This link of a drink serving robot arm turns between two cheeks 124 mm apart, with round ends of 60 mm radius about the shoulder axis, and carries the elbow 260 mm from the shoulder axis. Measured from the middle plane, an 86 mm reducer body enters the shoulder from the left, its 63 mm output lying at 40 with eight M8 on a 42 circle, and a 65 x 7 bearing sits on the right at 60; at the elbow a housing 116 wide swings ±130° at a radius of 110 mm (90 at its sides), held by a reducer on the left (79 flange, 63 body) and a stub on the right (80 flange, 66 pilot), both seated at 68; a 40 mm square motor, 115 long, lies crosswise 151.5 mm from the elbow and drives it by a belt on the left, with covers closing both flanks at 88. A stop block on the housing's left side, 62 x 13 and 6 thick, with its middle 53 mm ahead of the elbow axis, must meet the link 4° past each end of the swing. Peak torques are 157 Nm at the shoulder and 54 Nm at the elbow, wires run through on the right, and 60 are needed a year.

A hollow barrel and a fork in one piece would waste most of a 21 kg block if milled from solid. So it is sand cast in A356, treated to T6 and machined, with walls of about 5 mm, 1° of draft from a parting on the middle plane, and 2 mm of stock on machined faces.

The barrel is 120 wide, 2 mm clear of each cheek. The shoulder's M8 screws pass an 8 mm wall; at peak each carries 157 / 0.021 / 8 = 0.93 kN. The motor lies in the bridge between barrel and fork, where two round lobes of 53 mm radius house it.

The fork's root is an oval that stays 123 mm from the elbow axis at the middle and 95 mm at the housing's sides, clear of its sweep. The elbow seats have 8 mm walls, and the far one is finished through the near one, so that both lie in line.

CAD program (build123d, mm):

```python
"""Upper arm."""

import math
from collections import namedtuple
from functools import cache
from build123d import *

UPPER_ARM = 260
Motor = namedtuple("Motor", "side length flange pilot pcd screw shaft shaft_l socket_at socket_w socket_h")
MOTOR_50 = Motor(40, 87, 6, 30, 46, 4, 8, 25, 52, 22, 14)
SOCKET_TURN = {"J1": -90, "J2": 180, "J3": 90, "J4": 0, "J5": 0, "J6": 180}  # of each motor on its plate
Gear = namedtuple("Gear", "flange flange_t pcd count screw hub hub_h body body_l out out_l out_pcd out_count out_screw shaft shaft_l hollow dowel dowel_at")
GEAR_2 = Gear(107, 12, 96, 8, 5, 56, 4, 86, 26, 63, 30, 42, 8, 8, 14, 27, 0, 4, (26, 0))
GEAR_3 = Gear(79, 10, 71, 6, 4, 40, 6, 63, 19, 40, 22, 27, 6, 5, 8, 27, 0, 3, (16, 30))
GEAR_4 = Gear(80, 12, 74, 12, 3, 45, 3, 0, 0, 64, 19, 54, 6, 3, 25, 24, 19, 3, (27, 22.5))
FLANGE_FLATS = 100  # the J2 reducer is ordered with two flats, which pass the bosses of the cover screws
SPAN = {"J1": 80, "J2": 122.5, "J3": 151.5, "J4": 52.3, "J5": 151.5, "J6": 106.5}  # pulley centres
FLOAT = 0.6  # the reducer locates each link; the opposite outer ring slides in its H7 seat
Plate = namedtuple("Plate", "name motor half thick screws travel")  # the slots let it travel each way, to tension the belt
SMALL_PLATE = Plate("Motor plate 40", MOTOR_50, [(24, 33), (11, 33), (6, 25), (-22, 25)], 4, [(17, 28), (17, -28)], 1)
SUPPORT_BEARING = (50, 65, 7)
STUB_FLANGE = 80
STUB_PCD = 73
STUB_PILOT = 66
BEARING_SHOULDER, BEARING_BOSS, OUTPUT_SEAT = 61, 86, 58
SEALS = {"J2": (86, 96, 5), "J3": (63, 71, 5), "J6": (26, 34, 4)}
CLIP_ARM = 12
ZERO_PIN = 3
ZERO_ANGLE = 30
DRAFT = 1
WALL = 5
CORE_R = 2.5
STOCK = 2  # on machined faces
LEAD_IN = 0.5
SEAM = 88  # side covers of turret and upper arm start here
CHEEK_SEAT = 70
BARREL_R, BARREL_HALF = 59, 60
LOBE_X, LOBE_R, PRONG_R, PRONG_WAIST_R = 118, 53, 50, 380
NECK = (BARREL_R + 1, LOBE_X - 8, LOBE_R + 2)  # radius at J2, length, radius at the lobes
PRONG_IN, PRONG_FLOOR, PRONG_SEAT, HUB_R, HUB_IN = 70, 76, 68, 46, 60
ARM_CROTCH = [(20, 137, 200, PRONG_IN), (41, 119, 200, PRONG_IN), (60, 83, 195, PRONG_IN + 4)]  # height, start, end of the curve, half width
ARM_SCREWS = [(135, 45), (135, -45), (UPPER_ARM - 2, 45), (UPPER_ARM - 2, -45)]
NECK_HOLES = [(62, 44), (62, -44)]
PRONG_BACK_HOLES, PRONG_FRONT_HOLES = [(147, -82), (229, -82)], [(108, 82), (108, -82)]
STOP_LUG = (60, 14)  # reach and half width; the stop block meets it 4 degrees past each end of J3
PRONG_POST, PRONG_EARTH = (153, CLIP_ARM), (152, -16)
LEDGE_SCREW, LEDGE_TOP = (87, CLIP_ARM), 55  # carries a clip inside the right lobe
OUTPUT_WALL = {"J1": 6, "J2": 8, "J3": 5, "J4": 5}  # under the screws of each reducer's output
DOWN = (Align.CENTER, Align.CENTER, Align.MAX)
PITCH = {2.5: 0.45, 3: 0.5, 4: 0.7, 5: 0.8, 6: 1, 8: 1.25}
TAP_DRILL = {2.5: 2.05, 3: 2.5, 4: 3.3, 5: 4.2, 6: 5, 8: 6.8}
CLEAR = {2.5: 2.9, 3: 3.4, 4: 4.5, 5: 5.5, 6: 6.6, 8: 9}


def side(z):
    """Looks right; sketch (x, y)."""
    return Plane.XY.offset(z)


def left(z):
    """Looks left, z from the middle; sketch (x, -y)."""
    return Plane((0, 0, -z), (1, 0, 0), (0, 0, -1))


def above(y):
    """Looks up; sketch (x, -z)."""
    return Plane((0, y, 0), (1, 0, 0), (0, 1, 0))


def below(y):
    """Looks down; sketch (x, z)."""
    return Plane((0, y, 0), (1, 0, 0), (0, -1, 0))


def polar(r, angle, centre=(0, 0)):
    return centre[0] + r * math.cos(math.radians(angle)), centre[1] + r * math.sin(math.radians(angle))


def bolt_circle(pcd, count, start=None, centre=(0, 0)):
    start = 180 / count if start is None else start
    return [polar(pcd / 2, start + 360 * k / count, centre) for k in range(count)]


def corners(w, h, centre=(0, 0)):
    return [(centre[0] + i * w / 2, centre[1] + j * h / 2) for i, j in ((1, 1), (-1, 1), (-1, -1), (1, -1))]


def shifted(points, dx, dy=0):
    return [(x + dx, y + dy) for x, y in points]


def mirrored(points):
    return [*points, *[(x, -y) for x, y in reversed(points) if y]]


def lean(height):
    """What the draft adds to an outline over this height."""
    return height * math.tan(math.radians(DRAFT))


def outline(points, radius=0, inset=0):
    area = sum(a[0] * b[1] - a[1] * b[0] for a, b in zip(points, [*points[1:], points[0]]))
    with BuildSketch() as s:
        Polygon(*(points if area > 0 else points[::-1]), align=None)
        if inset:
            offset(amount=-inset, kind=Kind.INTERSECTION)
        if radius:
            fillet(s.vertices(), radius)
    return s.sketch


def panel(x0, x1, y0, y1, radius=0):
    return outline([(x0, y0), (x1, y0), (x1, y1), (x0, y1)], radius)


def oblong(w, h, radius=0, centre=(0, 0)):
    return outline(corners(w, h, centre), radius)


def discs(d, *spots):
    with BuildSketch() as s:
        with Locations(*(spots or [(0, 0)])):
            Circle(d / 2)
    return s.sketch


def bone(x0, r0, x1, r1, waist=0, inset=0):
    """Two round ends joined by hollow arcs of radius waist, or by tangents."""
    r0, r1, span = r0 - inset, r1 - inset, x1 - x0
    if waist:
        a, b = waist + inset + r0, waist + inset + r1
        turn0 = math.degrees(math.acos((a * a + span * span - b * b) / (2 * a * span)))
        turn1 = 180 - math.degrees(math.acos((b * b + span * span - a * a) / (2 * b * span)))
    else:
        turn0 = turn1 = math.degrees(math.acos((r0 - r1) / span))
    p, q, q2, p2 = mirrored([polar(r0, turn0, (x0, 0)), polar(r1, turn1, (x1, 0))])
    with BuildSketch() as s:
        with BuildLine():
            ThreePointArc(p, (x0 - r0, 0), p2)
            ThreePointArc(q2, (x1 + r1, 0), q)
            for start, end in ((p2, q2), (q, p)):
                RadiusArc(start, end, waist + inset) if waist else Line(start, end)
        make_face()
    return s.sketch


def prism(plane, sketch, height, mode=Mode.ADD):
    """Extrudes a sketch from a plane; a negative height goes behind it."""
    return extrude(plane * sketch, abs(height), dir=plane.z_dir * math.copysign(1, height), mode=mode)


def tapered(sketch, height, radius=0):
    with BuildPart() as p:
        prism(Plane.XY, sketch, height)
        draft([f for f in p.faces() if abs(f.normal_at().Z) < 0.5], Plane.XY, DRAFT)
        if radius:
            fillet(p.edges().group_by(Axis.Z)[-1], radius)
    return p.part


def drafted(sketch, half):
    """A side outline drawn both ways from the parting at z = 0."""
    with BuildPart() as p:
        add(tapered(sketch, half))
        mirror(about=Plane.XY)
    return p.part


def tray(sketch, floor):
    """The rooms under both side covers, with the radii that a core needs."""
    with BuildSketch() as s:
        add(sketch)
        offset(amount=-CORE_R - 0.5)
        offset(amount=CORE_R + 0.5)
    with BuildPart() as p:
        prism(side(floor), s.sketch, 30)
        fillet(p.edges().group_by(Axis.Z)[0], CORE_R)
        mirror(about=Plane.XY)
    return p.part


def window(rows, end, grow=0):
    """The opening of a fork: oval at the crotch, and scooped out toward both faces."""
    sections = []
    for y, start, middle, half in [*[(-y, *rest) for y, *rest in reversed(rows)], *rows]:
        with BuildSketch() as s:
            with BuildLine():
                add(Pos(middle, 0) * Edge.make_ellipse(middle - start + grow, half + grow, start_angle=90, end_angle=270))
                Polyline((middle, -half - grow), (end, -half - grow), (end, half + grow), (middle, half + grow))
            make_face()
        sections.append(above(y - math.copysign(0.6 * grow, y)) * s.face())
    with BuildPart() as p:
        loft(sections, ruled=True)
    return p.part


Cut = namedtuple("Cut", "kind plane where size depth note")
CENTRE = [(0, 0)]


def face(plane, sketch, note):
    return Cut("face", plane, sketch, 0, 0, note)


def pocket(plane, sketch, radius, depth, note):
    return Cut("pocket", plane, sketch, radius, depth, note)


def recess(plane, spots, d, depth, note):
    return Cut("recess", plane, spots, d, depth, note)


def bore(plane, spots, d, depth, note, chamfered=True):
    """An H7 seat, or one that is bored under size for a pressed ring."""
    return Cut("bore" if chamfered else "plain bore", plane, spots, d, depth, note)


def line_bore(plane, spots, d, depth, note):
    """Finishes the far seat of a fork through the near one, in the same set-up."""
    return Cut("line bore", plane, spots, d, depth, note + ", in line")


def rough_bore(plane, spots, d, depth, note):
    """That seat from its own side."""
    return [recess(plane, spots, d - 0.6, depth, note + ", rough"), lead_in(plane, spots, d, note)]


def lead_in(plane, spots, d, note):
    """On the far mouth of a bore."""
    return Cut("lead-in", plane, spots, d, LEAD_IN, note)


def drill(plane, spots, d, depth, note):
    return Cut("drill", plane, spots, d, depth, note)


def ream(plane, spots, d, depth, note, through=True):
    return Cut("ream" if through else "blind ream", plane, spots, d, depth, note)


def tap(plane, spots, m, depth, note, through=False):
    return Cut("tap through" if through else "tap", plane, spots, m, depth, note)


def machine(cuts):
    for cut in cuts:
        if cut.kind == "face":
            prism(cut.plane, cut.where, 3 * STOCK, Mode.SUBTRACT)
        elif cut.kind in ("pocket", "walls"):
            prism(cut.plane, cut.where, -cut.depth, Mode.SUBTRACT)
        elif cut.kind != "lead-in":
            prism(cut.plane, discs(cut.size, *cut.where), -cut.depth, Mode.SUBTRACT)
        if cut.kind == "tap":
            prism(cut.plane, discs(TAP_DRILL[cut.size], *cut.where), -cut.depth - 2 * PITCH[cut.size], Mode.SUBTRACT)
        if cut.kind == "blind ream":
            prism(cut.plane, discs(cut.size - 0.2, *cut.where), -cut.depth - 0.5, Mode.SUBTRACT)
        if cut.kind == "countersink":
            with Locations(cut.plane), Locations(*cut.where):
                Cone(cut.size / 2, cut.size, cut.size / 2, align=DOWN, mode=Mode.SUBTRACT)
        if cut.kind in ("bore", "lead-in"):
            with Locations(cut.plane), Locations(*cut.where):
                Cone(cut.size / 2, cut.size / 2 + LEAD_IN, LEAD_IN, align=DOWN, mode=Mode.SUBTRACT)


def flange_holes(gear, x=0):
    return bolt_circle(gear.pcd, gear.count, centre=(x, 0))


def output_holes(gear):
    if gear is GEAR_4:  # six of eight places: the forearm's hub is narrower than the circle
        return [spot for k, spot in enumerate(bolt_circle(gear.out_pcd, 8, 0)) if k % 4 != 2]
    return bolt_circle(gear.out_pcd, gear.out_count, 0 if gear is GEAR_3 else None)


def flange_dowel(gear, x=0):
    return [(x + gear.pcd / 2, 0)]


def output_dowel(gear):
    return [polar(*gear.dowel_at)]


def motor_seat(rim, sink, x, plate, wall, joint):
    """Pocket, window and screw holes for a motor on its plate; the window has a notch for the sockets."""
    wide, gap, turn = plate.motor.side, plate.motor.socket_w / 2 + 1.5, SOCKET_TURN[joint]
    with BuildSketch() as opening:
        Rectangle(wide + 2 * plate.travel + 1, wide + 2)
        add(panel(-gap, gap, 0, wide / 2 + plate.motor.socket_h + (plate.travel if turn % 180 else 0) + 0.5), rotation=turn)
        fillet(opening.vertices(), 4.2)
    return [pocket(rim, outline(shifted(mirrored(plate.half), x), 4.2, -plate.travel - 0.5), 4.2, sink, "motor plate seat"),
            pocket(rim, Pos(x, 0) * opening.sketch, 4.2, sink + wall, "motor window"),
            tap(rim.offset(-sink), shifted(plate.screws, x), 4, min(wall, 9.5), "motor plate screws", wall < 9)]


ZERO_HOLE = [polar(STUB_PCD / 2, ZERO_ANGLE)]


def flange_outline(gear, gap=0):
    with BuildSketch() as s:
        Circle(gear.flange / 2 + gap)
        Rectangle(200, FLANGE_FLATS + 2 * gap, mode=Mode.INTERSECT)
        fillet(s.vertices().filter_by(lambda v: abs(v.Y) > 1), 8)
    return s.sketch


def reducer_seat(rim, sink, x, gear, wall):
    seat = rim.offset(-sink)
    return [pocket(rim, flange_outline(gear, 0.5), 8, sink, "flange seat") if gear is GEAR_2 else recess(rim, [(x, 0)], gear.flange + 1, sink, "flange seat"),
            tap(seat, flange_holes(gear, x), gear.screw, wall, "flange screws", True)]


def stub_seat(rim, sink, x, wall):
    seat = rim.offset(-sink)
    return [recess(rim, [(x, 0)], STUB_FLANGE + 1, sink, "stub flange seat"),
            tap(seat, bolt_circle(STUB_PCD, 6, 0, (x, 0)), 3, wall, "stub screws", True),
            ream(seat, shifted(ZERO_HOLE, x), ZERO_PIN, wall, "zero hole")]


J3_MOTOR_X = UPPER_ARM - SPAN["J3"]


def prong_outline(inset=0):
    return bone(LOBE_X, LOBE_R, UPPER_ARM, PRONG_R, PRONG_WAIST_R, inset)


def neck_outline(inset=0):
    return bone(0, *NECK, inset=inset)


@cache
def upper_arm_skin():
    """Barrel and prongs, before the window is cored."""
    with BuildPart() as p:
        add(drafted(prong_outline(-lean(SEAM)), SEAM + STOCK))
        add(drafted(neck_outline(), BARREL_HALF))
    return p.part


@cache
def upper_arm_casting():
    output = CHEEK_SEAT - GEAR_2.out_l
    with BuildPart() as room:
        prism(side(WALL - BARREL_HALF), neck_outline(WALL + 0.5), 2 * (BARREL_HALF - WALL))
        fillet(room.edges().filter_by(Plane.XY), CORE_R)
        prism(side(7 - PRONG_FLOOR), discs(2 * (LOBE_R - WALL), (LOBE_X, 0)), 2 * PRONG_FLOOR)
        add(window(ARM_CROTCH, 330, WALL + 0.5), mode=Mode.SUBTRACT)
        prism(side(PRONG_IN), panel(LOBE_X + 22, 200, -60, 60) + discs(14, *ARM_SCREWS[:2]), 20, Mode.SUBTRACT)
        prism(left(BARREL_HALF), discs(GEAR_2.body + 12), output - OUTPUT_WALL["J2"] - STOCK - BARREL_HALF, Mode.SUBTRACT)
        prism(left(BARREL_HALF), discs(2 * BARREL_R - 4), -SEALS["J2"][2] - WALL, Mode.SUBTRACT)  # carries the J2 torque round the seal's seat
        prism(side(BARREL_HALF), discs(BEARING_BOSS), -11, Mode.SUBTRACT)
        prism(side(LEDGE_TOP + STOCK), panel(55, LEDGE_SCREW[0] + 7, LEDGE_SCREW[1] - 4.5, LEDGE_SCREW[1] + 7, 4), -STOCK - 6, Mode.SUBTRACT)
    with BuildPart() as p:
        add(upper_arm_skin())
        add(window(ARM_CROTCH, 330), mode=Mode.SUBTRACT)
        add(tray(prong_outline(4.5) - discs(10, *ARM_SCREWS), PRONG_FLOOR), mode=Mode.SUBTRACT)
        prism(left(HUB_IN), panel(UPPER_ARM - STOP_LUG[0], UPPER_ARM - HUB_R + 6, -STOP_LUG[1], STOP_LUG[1], 3), 14)
        for hand in (1, -1):
            prism(side(hand * HUB_IN), discs(2 * HUB_R, (UPPER_ARM, 0)), hand * 14)
            prism(side(hand * (PRONG_SEAT + STOCK)), discs(76, (UPPER_ARM, 0)), hand * 30, Mode.SUBTRACT)
        add(room.part, mode=Mode.SUBTRACT)
        prism(left(output + 2 * STOCK), discs(GEAR_2.body - STOCK), 30, Mode.SUBTRACT)
        prism(left(55), discs(GEAR_3.body - 2 * STOCK, (UPPER_ARM, 0)) + oblong(38, 38, 6, (J3_MOTOR_X, 0)), 30, Mode.SUBTRACT)
        prism(side(40), discs(BEARING_SHOULDER - 2 * STOCK) + discs(STUB_PILOT - 2 * STOCK, (UPPER_ARM, 0)), 40, Mode.SUBTRACT)
    return p.part


def carried_end(half, output, gear, joint):
    """Both sides of a link between two cheeks; output: how far the reducer's output lies to the left of the middle."""
    wall, seal = OUTPUT_WALL[joint], SEALS[joint]
    return [recess(left(half), CENTRE, gear.body + 2, half - output - 2, "room for the reducer"),
            bore(left(half), CENTRE, seal[1], seal[2], "lip seal seat"),
            bore(left(output + 2), CENTRE, gear.out, 2, "output pilot"),
            drill(left(output), output_holes(gear), CLEAR[gear.out_screw], wall + STOCK, "output screws"),
            ream(left(output), output_dowel(gear), gear.dowel, wall + STOCK, "output dowel"),
            bore(side(half), CENTRE, SUPPORT_BEARING[1], SUPPORT_BEARING[2] + FLOAT, "support bearing seat"),
            recess(side(half - SUPPORT_BEARING[2] - FLOAT), CENTRE, BEARING_SHOULDER, 5, "bearing shoulder"),
            recess(side(wall + STOCK - output), CENTRE, OUTPUT_SEAT, STOCK, "output screw seat"),
            ream(side(half), ZERO_HOLE, ZERO_PIN, 5, "zero hole", False)]


def upper_arm_cuts():
    lt, rt, wall, output = left(SEAM), side(SEAM), PRONG_SEAT - HUB_IN, CHEEK_SEAT - GEAR_2.out_l
    sink = SEAM - PRONG_FLOOR + STOCK
    return [face(lt, prong_outline(-2), "left cover face"),
            *reducer_seat(lt, SEAM - PRONG_SEAT, UPPER_ARM, GEAR_3, wall),
            *rough_bore(left(PRONG_SEAT), [(UPPER_ARM, 0)], GEAR_3.body, wall, "flange pilot"),
            ream(left(PRONG_SEAT), flange_dowel(GEAR_3, UPPER_ARM), GEAR_3.dowel, wall, "reducer dowel"),
            *motor_seat(lt, sink, J3_MOTOR_X, SMALL_PLATE, 6, "J3"),
            tap(lt, ARM_SCREWS, 4, 9, "cover screws"),
            tap(left(BARREL_HALF), NECK_HOLES, 6, WALL, "accessory holes", True),
            face(rt, prong_outline(-2), "right cover face"),
            *stub_seat(rt, SEAM - PRONG_SEAT, UPPER_ARM, wall),
            bore(side(PRONG_SEAT), [(UPPER_ARM, 0)], STUB_PILOT, wall, "stub pilot"),
            line_bore(side(-HUB_IN), [(UPPER_ARM, 0)], GEAR_3.body, wall, "flange pilot"),
            recess(rt, [PRONG_POST, PRONG_EARTH], 22, sink, "seats of clip post and earth lug"),
            tap(rt.offset(-sink), [PRONG_POST, PRONG_EARTH], 4, 7, "clip post and earth screw", True),
            recess(side(LEDGE_TOP + STOCK), [LEDGE_SCREW], 22, STOCK, "clip seat"),
            tap(side(LEDGE_TOP), [LEDGE_SCREW], 4, 6, "clip screw", True),
            tap(rt, ARM_SCREWS, 4, 9, "cover screws"),
            *carried_end(BARREL_HALF, output, GEAR_2, "J2"),
            face(below(-BARREL_R - 0.5), oblong(40, 50), "stump of the gate"),
            tap(above(LOBE_R), PRONG_BACK_HOLES, 3, 14, "accessory holes", True),
            tap(below(-LOBE_R - 1), PRONG_FRONT_HOLES, 3, 9, "accessory holes", True)]


with BuildPart() as p:
    add(upper_arm_casting())
    machine(upper_arm_cuts())

result = p.part
```
